- Upper half of a toy robot's head. It closes the head, shows a lit visor and lets smoke out at the crown.
- Datum: middle of the head on the ear axis; x right, y forward, z up.
- The lower half meets it at z 0. Two posts of that half have seats at z 18, 5.7 mm across, at x ±29, y −15, and pass 2.6 mm screws upward.
- Half-round ear caps, bored 35.4 mm, sit against its sides at x ±55.5.
- A smoke unit hangs inside. The top of its flange is at z 27, with screws at x ±15.5, y −21. Its chimney, 6.1 mm across, ends at z 41 over x 0, y −21.
- A visor lies against the inside, x ±44.6, z 1 to 34. It must show from 40° to 140° round the front.
- A trim band, 22 mm wide, is cemented over the top from ear to ear, at y ±11. The surface under it must stay plain.
- Two trim pegs of 3 mm enter from above at x ±33, y 0.
- A child turns the head by it, against 0.3 N·m.
- 100,000 a year.

The head parts at its widest level, so this half can be a plain cap pulled straight up. I mould it in ABS, nominally 1.8 mm thick (1.6 at the crown, 2.0 at the back of the rim) with 1° of draft, and paint it silver. It is a flattened ball, 58 mm in radius and 48 mm high.

Windows in a ball would normally need slides. Here everything outside a 41 mm radius is cut away vertically, so the same pull forms all three: 48° in the middle and 21° at each side, with 5° posts between them. A bar under the windows stiffens the open edge.

Four bosses, 5.5 mm at their faces, reach down from the crown. Two end at z 18 for the lower half and two at z 27 for the smoke unit. A 6.3 mm socket takes the chimney's tip, so that smoke leaves through the 3.5 mm hole above it and doesn't stray into the head. Half-round spigots at the sides centre the ear caps. The beads and the crest are trim.

The model, in FreeCAD:

```python
"""Helmet top."""

import FreeCAD as App
import Part
from FreeCAD import Vector
from math import atan2, cos, radians, sin, tan


def polar(r, angle):
    return (r * cos(radians(angle)), r * sin(radians(angle)))


def rect(u0, u1, v0, v1):
    return [(u0, v0), (u1, v0), (u1, v1), (u0, v1)]


def flipped(points):
    return [(-p[0], *p[1:]) for p in reversed(points)]


def both(half):
    """A symmetric outline from its right half."""
    return half + flipped([p for p in half if p[0]])


WALL = 1.8
DRAFT = 1.0
PILOT = 2.05
BOSS_D = 5.5
PEG_HOLE = 3.1
HELMET_R, HELMET_H, HELMET_HALF = 58, 48, 55.5
EAR_BOSS = [(63, 25), (47.8, 32, 3), (46.5, 37.2, 3)]
BEADS, BEAD_W, BEAD_H = (8.1, 11.4), 3.4, 0.9
CREST_HALF, CREST_H, CREST_END = 13, 1.5, 29
GUARD = both([(40, 8), (47.5, 33, 30), (22, 62.5, 44)])  # the bar under the visor
GUARD_TOP = 9
BROW_R, WINDOWS = 41, [(66, 48), (40, 21), (119, 21)]  # windows: first angle and span
HELMET_SCREWS, HELMET_JOINT = [(29, -15), (-29, -15)], 18
BAND_HALF = 11
STUD_X = 33
EAR_SPIGOT = 17.4
SMOKE_AT = (0, -21)
SMOKE_HOLE = 3.5
SMOKE_EARS = 15.5
SMOKE_LID = 27
CHIMNEY_TOP = 41

ORIGIN, X, Z = Vector(0, 0, 0), Vector(1, 0, 0), Vector(0, 0, 1)


def outline(corners, inset=0.0):
    """The wire through the corners, drawn in by inset."""
    points = [Vector(c[0], c[1], 0) for c in corners]
    hand = 1 if sum(a.cross(b).z for a, b in zip(points, points[1:] + points[:1])) > 0 else -1
    bends = []
    for k, corner in enumerate(corners):
        a = (points[k] - points[k - 1]).normalize()
        b = (points[(k + 1) % len(points)] - points[k]).normalize()
        angle = atan2(a.cross(b).z, a.dot(b))
        left = Vector(-a.y - b.y, a.x + b.x, 0).normalize()
        p = points[k] + left * (hand * inset / cos(angle / 2))
        if len(corner) > 2 and corner[2]:
            r = max(corner[2] - inset * hand * (1 if angle > 0 else -1), 0.25)
            run, bulge = r * abs(tan(angle / 2)), r / cos(angle / 2) - r
            bends.append((p - a * run, p + left * (bulge if angle > 0 else -bulge), p + b * run))
        else:
            bends.append((p,))
    edges = []
    for bend, following in zip(bends, bends[1:] + bends[:1]):
        if len(bend) > 1:
            edges.append(Part.Arc(*bend).toShape())
        if (following[0] - bend[-1]).Length > 1e-6:
            edges.append(Part.LineSegment(bend[-1], following[0]).toShape())
    return Part.Wire(edges)


def straight(edge):
    return edge.Length - (edge.Vertexes[-1].Point - edge.Vertexes[0].Point).Length < 1e-6


def flattened(face):
    """A true plane in place of a ruled face between straight edges."""
    if not all(straight(e) for e in face.Edges):
        return face
    points = [v.Point for v in face.OuterWire.OrderedVertexes]
    return Part.Face(Part.makePolygon(points + points[:1]))


def pad(corners, start, end, inset=0.0, draft=DRAFT):
    """A drafted extrusion that narrows from start to end. With inset: the room under a wall that thick."""
    end -= inset
    low = outline(corners, inset).translated(Vector(0, 0, start))
    high = outline(corners, inset + (end - start) * tan(radians(draft))).translated(Vector(0, 0, end))
    loft = Part.makeLoft([low, high], True, True)
    return Part.Solid(Part.Shell([flattened(f) for f in loft.Faces]))


def turned(axis, profile, at=(0, 0), start=0, arc=360):
    """A revolve of corners (radius, level); start is an angle from the first of the two axes across."""
    if axis == "x":
        base, spindle, stand = Vector(0, *at), X, App.Rotation(Vector(1, 1, 0), 180)
    else:
        base, spindle, stand = Vector(*at, 0), Z, App.Rotation(X, 90)
    face = Part.Face(outline(profile))
    face.Placement = App.Placement(base, stand)
    return face.rotated(base, spindle, start).revolve(base, spindle, arc)


def post(at, d, start, end, draft=0.6):
    """A pin or bore, d across at start, that narrows toward end (or widens, with a negative draft)."""
    return turned("z", [(0, start), (d / 2, start), (d / 2 - (end - start) * tan(radians(draft)), end), (0, end)], at)


def hole(at, d, start, end, lead=0.0):
    """A cored pin hole, with a lead-in at start."""
    mouth = [(d / 2 + lead, start), (d / 2, start + lead)] if lead else [(d / 2, start)]
    return turned("z", [(0, start), *mouth, (d / 2, end), (0, end)], at)


def boss(at, top, root):
    return post(at, BOSS_D, top, root, -0.6)


def pilot(at, top, depth):
    """The drafted hole for a tapping screw, with a lead-in."""
    tip = PILOT / 2 - depth * tan(radians(0.6))
    return turned("z", [(0, top), (PILOT / 2 + 0.3, top), (PILOT / 2, top + 0.3), (tip, top + depth), (0, top + depth)], at)


def pair(solid):
    return [solid, solid.mirror(ORIGIN, X)]


def squashed(solid):
    """The helmet is lower than it is deep."""
    matrix = App.Matrix()
    matrix.scale(1, 1, HELMET_H / HELMET_R)
    return solid.transformGeometry(matrix)


def ball(inset):
    face = helmet_profile(inset).rotated(ORIGIN, X, -90)
    return squashed(face.revolve(ORIGIN, X, 360))


def helmet_profile(inset):
    """Half the helmet's section through the ears."""
    crown = Part.Face(Part.Wire(Part.makeCircle(HELMET_R - inset * 1.1)))
    bosses = Part.Face(outline(both([(EAR_BOSS[0][0], -5), *EAR_BOSS]), inset * 1.1))
    joined = within(crown, -50, 50).fuse(within(bosses, -HELMET_HALF - 1, HELMET_HALF + 1))
    # the rim: edges that belong to one face only
    rim = [e for e in joined.Edges if len(joined.ancestorsOfType(e, Part.Face)) == 1]
    return Part.Face(Part.Wire(Part.sortEdges(rim)[0]))


def within(face, x0, x1):
    return face.common(Part.Face(outline(rect(x0, x1, 0, 70)))).Faces[0]


def helmet_half(inset, *more):
    """The skin above the seam."""
    limit = pad(rect(-HELMET_HALF, HELMET_HALF, -80, 80), 0, 60, inset)
    guard = pad(GUARD, -1, GUARD_TOP, inset)
    return ball(inset).fuse([guard, *more]).common(limit)


def strip_over(x, width, height, start, arc):
    """A strip that stands proud of the helmet and runs over it from back to front."""
    level = lambda at, up: ((HELMET_R**2 - at * at) ** 0.5 + up, at)
    flank = 0.6 * height
    ridge = [level(x - width / 2 + flank, height), level(x + width / 2 - flank, height)]
    crown = [(*level(x, height + 0.2), 40)] if width > 10 else []
    profile = [level(x - width / 2 - 0.3, -0.6), ridge[0], *crown, ridge[1], level(x + width / 2 + 0.3, -0.6), level(x, -1.2)]
    return squashed(turned("x", profile, start=start, arc=arc))


def beads(start, arc):
    return [strip_over(s * x, BEAD_W - 0.8, BEAD_H, start, arc) for x in BEADS for s in (1, -1)]


def ear_spigots():
    disc = turned("x", [(0, HELMET_HALF - 1), (EAR_SPIGOT + 0.6, HELMET_HALF - 1), (EAR_SPIGOT - 0.6, HELMET_HALF + 3), (0, HELMET_HALF + 3)], start=-90)
    return pair(disc.common(pad(rect(0, HELMET_HALF + 1.5, -30, 30), 0, 30)))


SMOKE_SCREWS = [(SMOKE_AT[0] + s * SMOKE_EARS, SMOKE_AT[1]) for s in (1, -1)]

crest = strip_over(0, 2 * CREST_HALF, CREST_H, 50, 40).common(pad(rect(-20, 20, BAND_HALF + 0.2, CREST_END), 30, 60, draft=3))
top = helmet_half(0, *beads(103, 82), crest)
top = top.fuse(ear_spigots())
bosses = [boss(at, HELMET_JOINT, 50) for at in HELMET_SCREWS] + [boss(at, SMOKE_LID, 50) for at in SMOKE_SCREWS]
top = top.cut(helmet_half(WALL).cut([*bosses, post(SMOKE_AT, 8.8, CHIMNEY_TOP - 2.5, 50, -0.6)]))
top = top.cut(hole(SMOKE_AT, 6.3, CHIMNEY_TOP - 2.5, CHIMNEY_TOP + 0.2, 0.3))  # takes the chimney, so that no smoke strays into the helmet
top = top.cut([pilot(at, HELMET_JOINT, 18.5) for at in HELMET_SCREWS] + [pilot(at, SMOKE_LID, 13) for at in SMOKE_SCREWS])
for first, span in WINDOWS:
    brow = polar(BROW_R / cos(radians(span / 2)), first + span / 2)
    window = [polar(BROW_R, first), polar(75, first), polar(75, first + span), polar(BROW_R, first + span), (*brow, BROW_R - 4)]
    top = top.cut(pad(window, GUARD_TOP + 0.3, 45, draft=-DRAFT))
top = top.cut([hole(SMOKE_AT, SMOKE_HOLE, 40, 55)] + [hole((s * STUD_X, 0), PEG_HOLE, 30, 55) for s in (1, -1)])

result = top.removeSplitter()
Part.show(result)
```
